- Opens and shuts the flow of steel shot from a bin to one blast wheel.
- Datum: axis of the outlet x = 0. The outlet is 50 mm across where the slide crosses it.
- The slide runs level in a slot 70.8 mm wide and 16.8 mm high, from an open mouth at x = -90 to a closed end at x = 101.
- An air cylinder moves it 55 mm toward +x to open. The rod has an M10 × 1.25 thread, 12 mm long. The rod's shoulder is at x = 45 when shut and 100 when open.
- An M8 stop screw, 29.5 mm to one side of the rod, meets the slide and limits its opening, normally to 50 mm.
- Forces: 370 N opening, 415 N at most; up to 483 N shutting, from the full 32 mm piston at 6 bar. Shot of 4.4 kg/l stands up to 577 mm above the slide.
- Abrasive shot and grit, no lubrication.
- 160 a year, eight for each machine.

Shot runs through this part all day, so it needs a hard surface, while its thread should stay tough. C45 allows both: it is hardened only where it meets shot. The blank is bright flat bar, 70 × 16 mm, whose faces already fit the slot with 0.4 mm of play all round. It is sawn to 135 mm, bored and tapped.

The bore is 50 mm, like the outlet, with 10 mm of steel at its sides and front. The 75 mm behind it is solid. After the 55 mm stroke this solid part covers the outlet and laps its edge by 5 mm at the front and 20 mm at the rear.

Shut, the front end stands level with the slot's open mouth, so grit ahead of it is pushed out instead of packed.

The M10 thread leaves 3 mm of steel above and below. The end stays square and full width, which gives the stop screw a face to meet. The shot's weight is only 4,400 × 9.81 × 0.577 × 0.00196 m² = 49 N.

The model, in build123d:

```python
"""Gate slide. The cylinder pushes it shut, toward the open mouth of its slot."""

from math import atan2, cos, degrees, dist, radians, sin, tan
from build123d import *

THREAD_SIZES = {6: (1, 5), 8: (1.25, 6.8), 10: (1.5, 8.5), 12: (1.75, 10.2), 14: (2, 12), 16: (2, 14)}  # ISO 261: pitch, tap drill
GATE_BORE = 50
GATE_SLIDE = (70, 16)
GATE_END = 115
GATE_WALL = 15
GATE_THREAD = 14
ROD_THREAD = (10, 1.25)
CUT = Mode.SUBTRACT
WAYS = {"X": (1, 0, 0), "Y": (0, 1, 0), "Z": (0, 0, 1)}
CENTRE = [(0, 0)]


def across(axis, at):
    """The sketch plane square to an axis; its coordinates are (y, z), (x, z) or (x, y)."""
    return {"X": Plane.YZ.offset(at), "Y": Plane.XZ.offset(-at), "Z": Plane.XY.offset(at)}[axis]


def radial(r, angle, about=(0, 0)):
    return about[0] + r * cos(radians(angle)), about[1] + r * sin(radians(angle))


def heading(a, b):
    return degrees(atan2(b[1] - a[1], b[0] - a[0]))


def rectangle(u0, u1, v0, v1, r=0):
    return [(u0, v0, r), (u1, v0, r), (u1, v1, r), (u0, v1, r)]


def centred(u, v, r=0):
    return rectangle(-u, u, -v, v, r)


def outline(plane, corners):
    """A sketch through corners (u, v) or (u, v, radius)."""
    ends = []
    for before, p, after in zip([corners[-1], *corners], corners, [*corners[1:], corners[0]]):
        r = p[2] if len(p) > 2 else 0
        turn = (heading(p, after) - heading(before, p) + 180) % 360 - 180
        reach, rise = r * tan(radians(abs(turn) / 2)), r / cos(radians(turn / 2)) - r
        inward = heading(before, p) + turn / 2 + (90 if turn > 0 else -90)
        ends.append((radial(reach, heading(p, before), p), radial(rise, inward, p), radial(reach, heading(p, after), p)))
    with BuildSketch(plane) as sketch:
        with BuildLine():
            for (a, middle, b), following in zip(ends, [*ends[1:], ends[0]]):
                if dist(a, b) > 1e-6:
                    ThreePointArc(a, middle, b)
                if dist(b, following[0]) > 1e-6:
                    Line(b, following[0])
        make_face()
    return sketch.sketch


def prism(axis, corners, a, b, mode=Mode.ADD):
    extrude(outline(across(axis, a), corners), amount=b - a, dir=WAYS[axis], mode=mode)


def rounds(axis, centres, d, a, b, bore=0, mode=Mode.ADD):
    with BuildSketch(across(axis, a)) as sketch:
        with Locations(*centres):
            Circle(d / 2)
            if bore:
                Circle(bore / 2, mode=CUT)
    extrude(sketch.sketch, amount=b - a, dir=WAYS[axis], mode=mode)


def holes(axis, centres, d, a, b):
    rounds(axis, centres, d, a, b, mode=CUT)


def blind_thread(at, into, size, depth, fine=None):
    """A tapped hole, with the room that its drill leaves beyond the thread."""
    pitch, core = (fine, round(size - fine, 1)) if fine else THREAD_SIZES[size]
    floor, plane = depth + 1.5 * pitch, Plane(at, z_dir=into)
    half = [(0, 0), (size / 2, 0), (size / 2, depth), (core / 2, depth), (core / 2, floor), (0, floor + 0.3 * core)]
    revolve(outline(Plane(at, plane.x_dir, -plane.y_dir), half), Axis(at, into), mode=CUT)


width, t = GATE_SLIDE
with BuildPart() as part:
    prism("X", centred(width / 2, t / 2), -35, GATE_END - GATE_WALL)
    holes("Z", CENTRE, GATE_BORE, -t, t)
    blind_thread((GATE_END - GATE_WALL, 0, 0), (-1, 0, 0), ROD_THREAD[0], GATE_THREAD, ROD_THREAD[1])

result = part.part
```
